Behind the face of a UPS power module, a cover must keep a 12 mm finger off live wiring and anchor the input cable, whose M32 gland sits at (-48.5, 0) and is pulled rearward with 156 N. All places are in mm from the middle of the module's face, x right and y up seen from the front: the cover meets two M4 pillars at (-59, ±42.5) ending 83.5 deep, and M3 screws at y ±45, 20 deep, through the right wall of a tray that is 185 x 130 inside and 25 deep; breakers reach x 86.9 and y ±58.1, wires 82 deep, and cord cores at the left reach x -80.1 before turning inward, which they begin by 60 deep. The module tips out forward about the lower edge, at y -66.5 and 25 deep, of an opening 132 high; the cover may weigh 300 g, and 3,000 are needed yearly.

The weight limit settles the metal. About 590 cm² of 1.5 mm sheet weighs 0.24 kg in 5052-H32 aluminium and 0.69 kg in steel. It is laser-cut and folded, with relieved corners.

M4 screws hold the back to the pillars, 85 mm apart on either side of the gland. A 156 N pull gives 156 x 85 / 4 = 3,300 N·mm. Spread over the full width left beside the 32.5 mm gland hole, that is about 66 MPa. It will be higher near the hole, so this needs a test.

A square top corner would swing at about 140 mm and jam in the opening. The top therefore slopes 20° over its last 10 mm of height, which brings the radius to about 131 mm.

The left wall splays 10° to pass outside the cores. All four walls reach 11 mm into the tray and leave a gap of 4.5 mm at most, too small for the finger. Two 4.2 mm holes in the right wall take pressed-in M3 standoffs.

CAD program (OpenSCAD, mm):

```openscad
// Rear cover. z = 0 is the outside of its back, 85 mm behind the module's face, and z runs forward.

$fn = 96;
eps = 0.01;

tray_w = 188;
tray_t = 1.5;
corner_gap = 0.5;
m4_clear = 4.8;
m4_washer_t = 0.8;
m4_nut_h = 3.2;
block_u = -48.5;
ear_u = -10.5;
ear_v = 42.5;
ear_t = 3;
cover_t = 1.5;
cover_h = 121;
cover_left = -78;
cover_rim = 14;
cover_splay = 10;
cover_slope = 20;
cover_drop = 10;
pillar_l = 75;
standoff_d = 4.2;
standoff_l = 4;
side_screw_v = 45;
side_screw_depth = 20;
cover_back = tray_t + ear_t + m4_washer_t + m4_nut_h + pillar_l + cover_t;
cover_d = cover_back - cover_rim;
cover_mid = cover_t / 2;
cover_top = (cover_h - cover_t) / 2;
cover_right = tray_w / 2 - tray_t - standoff_l + cover_mid;
left_wall = [[cover_left, cover_mid], [cover_left - (cover_d - cover_mid) * tan(cover_splay), cover_d]];  // middle lines, from the back to the rim
right_wall = [[cover_right, cover_mid], [cover_right, cover_d]];
bottom_wall = [[-cover_top, cover_mid], [-cover_top, cover_d]];
top_wall = [
    [cover_top - cover_drop, cover_mid],
    [cover_top, cover_mid + cover_drop / tan(cover_slope)],
    [cover_top, cover_d]
];
cover_relief = 1.5 * cover_t;
cover_lap = cover_mid + corner_gap;
gland_hole = 32.5;

standoffs = [for (v = [side_screw_v, -side_screw_v]) [v, cover_back - side_screw_depth]];
ears = [for (v = [ear_v, -ear_v]) [block_u + ear_u, v]];

// Rotations that stand a drawing up in a plane
xz = [90, 0, 0];
yz = [90, 0, 90];

function reverse(points) = [for (i = [len(points) - 1 : -1 : 0]) points[i]];

// Direction in which a wall reaches its rim
function heading(wall) =
    let (n = len(wall) - 1, d = wall[n] - wall[n - 1]) d / norm(d);

// Wall with its rim moved on by d
function lengthened(wall, d) =
    let (n = len(wall) - 1)
    [for (i = [0 : n]) i < n ? wall[i] : wall[n] + d * heading(wall)];

// Area between the middle lines of two walls, which run on past the rim by d
module channel(walls, d)
    polygon(concat(reverse(lengthened(walls[0], d)), lengthened(walls[1], d)));

// Section of sheet t thick along a middle line, bent to an inner radius of t.
module strip(walls, t)
    difference() {
        offset(r = 2 * t) offset(delta = -1.5 * t) channel(walls, 6 * t);
        offset(r = t) offset(delta = -1.5 * t) channel(walls, 12 * t);
        // square ends at the rim
        for (wall = walls)
            let (d = heading(wall))
                translate(wall[len(wall) - 1])
                    rotate(atan2(d.y, d.x))
                        translate([0, -t])
                            square([10 * t, 2 * t]);
    }

// The cover's back with two opposite walls, which end lap short of the other two; the corners are relieved.
module folded(plane, walls, across, neighbours, lap) {
    low = [for (p = neighbours[0]) p + [lap, 0]];
    high = [for (p = neighbours[1]) p - [lap, 0]];
    start = neighbours[0][0].x + cover_relief;
    end = neighbours[1][0].x - cover_relief;

    intersection() {
        rotate(plane)
            linear_extrude(2 * tray_w, center = true)
                strip(walls, cover_t);
        rotate(across)
            linear_extrude(2 * tray_w, center = true) {
                difference() {
                    polygon(concat(reverse(low), high));
                    square([2 * tray_w, 4 * cover_t], center = true);
                }
                translate([start, -cover_t])
                    square([end - start, 3 * cover_t]);
            }
    }
}

module cover() {
    ends = [bottom_wall, top_wall];
    sides = [left_wall, right_wall];

    difference() {
        union() {
            folded(yz, ends, xz, sides, 0);
            folded(xz, sides, yz, ends, cover_lap);
        }
        translate([block_u, 0, -eps])
            cylinder(d = gland_hole, h = cover_t + 2 * eps);
        for (p = ears)
            translate([p.x, p.y, -eps])
                cylinder(d = m4_clear, h = cover_t + 2 * eps);
        for (p = standoffs)
            translate([cover_right - cover_mid - eps, p[0], p[1]])
                rotate([0, 90, 0])
                    cylinder(d = standoff_d, h = cover_t + 2 * eps);
    }
}

cover();
```
